Please design the screw shaft for a machine tool's feed axis. Measure from the far bearing's shoulder, z = 0, toward the motor.

A 6007 bearing needs a 35 h6 seat from 0 back to -100. A pair of 7007s bears on a shoulder at 1,235 (39.6 mm across at least), with a 35 h6 seat to 1,345. An M24x1.5 lock nut has the next 16 mm, then a keyed coupling, 22 h7, runs to 1,395.

Balls of 6.35 mm run on a 41.6 mm circle, right-hand, lead 10, touching at 45°. Returning balls cross between grooves, where the nut leaves 40.5 mm. The nut winds on over the far end; its balls leave 35.2 mm free.

Thrust is 10 kN, or 55 kN in a crash, either way, all taken at the drive end. Crash torque is 97 N m. We can't grind, roll or whirl threads. 3,000 a year.

Quenching a finished groove would distort it, and nobody here could grind it true. So I start from 40 mm bar already hardened to 60 HRC, 3.5 mm deep. It is turned between centres, the groove is milled hard, and the seats are ground.

The groove is a Gothic arch of 0.53 ball diameters, 2.4 mm deep, which leaves about 1.1 mm of hard steel below it. Its edges are rounded 0.6 mm for balls that cross the crest. It runs out through the far shoulder so the nut can wind on, and its centreline stops 6 mm before the drive shoulder, leaving a full 39.7 mm ring.

Pull passes through the lock thread's 21.7 mm undercut: 55,000 / 370 mm² = 149 MPa. The 6 x 28 mm keyway's side, 9 mm from the axis, carries 97 N m as 10,800 N on 68 mm², 159 MPa. Reliefs 0.3 mm deep let the wheel finish each seat at its shoulder.

The part in build123d (millimetres):

```python
"""Shaft."""

from math import atan, ceil, degrees, pi, radians, sin
from build123d import *

SCREW_D = 40
LEAD = 10
BALL_D = 6.35
BALL_CIRCLE_R = 20.8
ARCH_R = 0.53 * BALL_D
CONTACT_ANGLE = 45
ARCH_OFFSET = (ARCH_R - BALL_D / 2) * sin(radians(CONTACT_ANGLE))
LEAD_ANGLE = degrees(atan(LEAD / (2 * pi * BALL_CIRCLE_R)))
CREST_R, CREST_OVERRUN = 0.6, 0.05  # the rounded edges that returning balls climb, and how far their arcs run past the crest
THREAD_L = 1235  # the groove runs out through the far shoulder, so the nut winds on over that journal
GROOVE_END = THREAD_L - 6  # it stops short of the drive shoulder, which stays a full ring
RUN_OUT_R, RUN_OUT_ARC = 12, 35
JOURNAL_D = 35  # ISO 15 seats: a 7007 pair at the drive end, a 6007 at the far end
ABUTMENT_D = 39.7  # face of the drive shoulder: a 7007 needs 39.6
FAR_JOURNAL_L, DRIVE_JOURNAL_L = 100, 110
STUB_D, STUB_L = 22, 50
STUB_Z = THREAD_L + DRIVE_JOURNAL_L
SHAFT_END = STUB_Z + STUB_L
LOCK_THREAD, LOCK_PITCH, LOCK_L = 24, 1.5, 16
UNDERCUT_D, UNDERCUT_W = 21.7, 4  # after DIN 76
HUB_Z = STUB_Z + LOCK_L
CHAMFER = 1
RELIEF_W, RELIEF_DEPTH = 2.5, 0.3
KEY_W, KEY_DEPTH, KEY_L = 6, 3.5, 28  # DIN 6885 keyway
KEY_Z = (HUB_Z + SHAFT_END) / 2
CENTRE_THREAD = 8
CENTRE_THREAD_L = 19
CENTRE_DRILL_D = 6.8
CENTRE_DRILL_L = 25
CENTRE_SINK_D, CENTRE_ANGLE, CENTRE_CLEAR_D, CENTRE_CLEAR_L = 12.2, 60, 8.4, 6
EDGE_BREAK = 0.5
ACROSS_TRACK = Plane.XZ.rotated((LEAD_ANGLE, 0, 0))


def shaft_groove(gap=0):
    """The section of the shaft's groove with its rounded edges, less a gap all round; x points outward."""
    with BuildSketch() as groove:
        with Locations((BALL_CIRCLE_R + ARCH_OFFSET, ARCH_OFFSET)):
            Circle(ARCH_R - gap)
        with Locations((BALL_CIRCLE_R + ARCH_OFFSET, -ARCH_OFFSET)):
            Circle(ARCH_R - gap, mode=Mode.INTERSECT)
        with Locations((SCREW_D / 2 + CREST_OVERRUN + gap, 0)):
            Rectangle(ARCH_R + CREST_R, 2 * (ARCH_R + CREST_R), align=(Align.MIN, Align.CENTER))
        fillet(groove.vertices().sort_by_distance((0, 0, 0))[1:3], CREST_R + gap)
    return groove.sketch


def track(section, turns):
    """A groove of whole turns, or of a part of one, from +x at z = 0."""
    with BuildPart() as groove:
        with BuildLine() as path:
            for k in range(ceil(turns)):
                Helix(LEAD, min(turns, 1) * LEAD, BALL_CIRCLE_R, center=(0, 0, k * LEAD))
        with BuildSketch(ACROSS_TRACK):
            add(section)
        sweep(path=path.wire(), is_frenet=True)
    return groove.part


def seat(d, shoulder, end, stock):
    """Outline (r, z) of a ground seat, from the relief at its shoulder to its chamfered end."""
    way, r = (1 if end > shoulder else -1), d / 2
    return [(r - RELIEF_DEPTH, shoulder + way * stock), (r - RELIEF_DEPTH, shoulder + way * RELIEF_W / 2),
            (r + stock, shoulder + way * RELIEF_W / 2 * (2 + stock / RELIEF_DEPTH)),
            (r + stock, end - way * (CHAMFER + stock)), (r - CHAMFER, end)]


def shaft_outline(stock=0):
    """Outlines (r, z) of the far seat, the fixed seat, the lock nut's thread and the hub's seat, with grinding stock on seats and shoulders."""
    crest, abutment, thread, undercut = SCREW_D / 2, ABUTMENT_D / 2, LOCK_THREAD / 2, UNDERCUT_D / 2
    far = [*seat(JOURNAL_D, 0, -FAR_JOURNAL_L, stock)[::-1], (crest - EDGE_BREAK - stock, -stock), (crest, EDGE_BREAK)]
    fixed = [(crest, THREAD_L - crest + abutment), (abutment - stock, THREAD_L + stock), *seat(JOURNAL_D, THREAD_L, STUB_Z, stock)]
    lock = [(undercut + EDGE_BREAK, STUB_Z), (undercut, STUB_Z + EDGE_BREAK), (undercut, STUB_Z + UNDERCUT_W - LOCK_PITCH),
            (thread, STUB_Z + UNDERCUT_W), (thread, HUB_Z - CHAMFER), (thread - CHAMFER - stock, HUB_Z + stock)]
    return far, fixed, lock, seat(STUB_D, HUB_Z, SHAFT_END, stock)


section, turns = shaft_groove(), ceil(GROOVE_END / LEAD) + 1
groove = track(section, turns)
with BuildPart() as run_out:
    with BuildSketch(ACROSS_TRACK):
        add(section)
    revolve(axis=Axis((BALL_CIRCLE_R + RUN_OUT_R, 0, 0), -ACROSS_TRACK.y_dir), revolution_arc=RUN_OUT_ARC)
with BuildPart() as shaft:
    with BuildSketch(Plane.XZ):
        Polygon((0, -FAR_JOURNAL_L), *sum(shaft_outline(), []), (0, SHAFT_END), align=None)
    revolve(axis=Axis.Z)
    with BuildSketch(Plane.ZX.offset(STUB_D / 2)):
        with Locations((KEY_Z, 0)):
            SlotOverall(KEY_L, KEY_W)
    extrude(amount=-KEY_DEPTH, mode=Mode.SUBTRACT)
    with Locations(Plane.XY.offset(SHAFT_END), Plane.YX.offset(FAR_JOURNAL_L)):
        CounterSinkHole(CENTRE_CLEAR_D / 2, CENTRE_SINK_D / 2, CENTRE_CLEAR_L, CENTRE_ANGLE)
        Hole(CENTRE_THREAD / 2, CENTRE_THREAD_L)
        Hole(CENTRE_DRILL_D / 2, CENTRE_DRILL_L)
    with Locations((0, 0, GROOVE_END)):
        add(run_out.part, mode=Mode.SUBTRACT)
    with Locations((0, 0, GROOVE_END - turns * LEAD)):
        add(groove, mode=Mode.SUBTRACT)

result = shaft.part
```
